Each end of a 5.8 m machine bed needs closing. The plate ties the ends of the two beams and covers their open profiles, where people walk past and handle strip.

- Two I-beams, each 220 mm high and 110 mm wide, stand upright with their outer edges 520 mm apart. Their ends lie in one plane.
- The plate joins both beams. At one end of the bed a 12 mm plate between the top flanges also meets it, flush with the top.
- Nothing may stand above or beside the beams.
- Up to 40 mm beyond the beams' ends is free.
- Hands and legs touch the outside, so no sharp edges there.
- The assembled bed goes on a portal mill for other work, and is then painted. It stands indoors.
- 80 a year.

A flat plate of 520 x 220 mm covers both beam ends and the space between them without standing proud. It is S235, which welds to the beams without special care, and it is cut by laser. The thickness is 10 mm, well inside the 40 mm of room.

What is left to decide is the edge. The four corners are rounded to 3 mm in the laser's contour. The beams' flanges behind them are square, so their corners stand 3 x (√2 - 1) = 1.2 mm proud of the plate's. The beams' designer is asked to have them ground to the same 3 mm after welding, running out over the first 20 mm of the beam, before the bed is painted. The outer face gets a 0.5 mm chamfer all round, since that is where hands and legs pass. A chamfer along the four straight edges alone would run out in the corners and leave about 1.2 mm of each arc sharp, so it is carried round them at the full 0.5 mm. The inner face is drawn square, but it lies against the beams only at their flanges and webs. Between the flanges and between the beams its edge is free and a hand can reach it, so there it must be broken by 0.5 mm too. The chamfers are cut on the loose plate with a hand bevelling machine, before welding: on the portal mill the lower edge would face down, away from the cutter.

The part in FreeCAD (millimetres):

```python
"""End plate."""

import FreeCAD as App
import Part
from FreeCAD import Vector

BED_W = 520
BEAM_H = 220
END_PLATE_T = 10
EDGE_BREAK = 0.5  # chamfer on the plates' edges that a hand meets
CORNER_R = 3  # the flanges' corners behind must be ground to match

block = Part.makeBox(BED_W, END_PLATE_T, BEAM_H, Vector(-BED_W / 2, -END_PLATE_T, 0))

# the outline with rounded corners, through the plate's thickness
corner_edges = [e for e in block.Edges if e.BoundBox.YLength > END_PLATE_T / 2]
rounded = block.makeFillet(CORNER_R, corner_edges)

# the outer face's edges broken, round the corners too
front_edges = [e for e in rounded.Edges if e.CenterOfMass.y < -END_PLATE_T + 0.01]
result = rounded.makeChamfer(EDGE_BREAK, front_edges)
Part.show(result)
```
